A carriage travels inside an overhead beam and is moved by a screw along its centre line. This part passes the nut's force to the carriage.

Datum is the screw's axis.
- The carriage has two upright side plates, 20 mm thick, 49 mm apart inside and 89 mm over all. At one end both have a step: an upright edge, and a ledge 38 mm below the axis.
- At this height the overhead beam is 166 mm wide inside.
- Bronze nut: body of 45 mm diameter, lying between the side plates; round flange 16 mm thick, on the far side of this part, with four M6 × 25 screws in a square on a 58 mm circle.
- Force: up to 7 kN either way.
- The nut must be replaceable. Four a year.

The part closes the gap between the two side plates, so a flat plate welded into their step does it. I cut it by laser from 20 mm S235, the same thickness as the sides, and drill and tap the four M6 holes afterwards: their 5 mm core holes are too small for the laser in this thickness.

It is 89 mm wide, flush with the carriage's outside, which leaves 38.5 mm to the beam's wall on each side. At 76 mm high it stands on the ledge and reaches equally far above the axis. The weld can follow both the ledge and the upright edges.

The centre hole is 45.4 mm, so the nut's body slips through and is centred to 0.2 mm. Four M6 threads hold the flange. The screws reach 9 mm into the plate, nine turns. When the force pulls the flange away, each carries 1.75 kN, or 87 MPa.

CAD program (FreeCAD, mm):

```python
"""Nut plate."""

import math
import FreeCAD as App
import Part
from FreeCAD import Vector

BOTH = (1, -1)
WELD_GAP = 0.4


def corners(dx, dy):
    return [(i * dx, j * dy) for i in BOTH for j in BOTH]


def on_circle(d):
    return corners(d / math.sqrt(8), d / math.sqrt(8))


def tapped(spots, d, t):
    """Tapped holes through a plate that lies evenly about z = 0."""
    return [Part.makeCylinder(d / 2, t, Vector(x, y, -t / 2)) for x, y in spots]


CARRIER_T = 20
TR36_BODY = 45
TR36_CIRCLE = 58
TR36_SCREW = 6
CARRIAGE_W = 89
CARRIAGE_LEDGE = 38
NUT_PLATE_HOLES = tapped(on_circle(TR36_CIRCLE), TR36_SCREW, CARRIER_T)

piece = Part.makeBox(CARRIAGE_W, 2 * CARRIAGE_LEDGE, CARRIER_T,
                     Vector(-CARRIAGE_W / 2, -CARRIAGE_LEDGE, -CARRIER_T / 2))
nut_bore = Part.makeCylinder((TR36_BODY + WELD_GAP) / 2, CARRIER_T, Vector(0, 0, -CARRIER_T / 2))

result = piece.cut([nut_bore] + NUT_PLATE_HOLES)
Part.show(result)
```
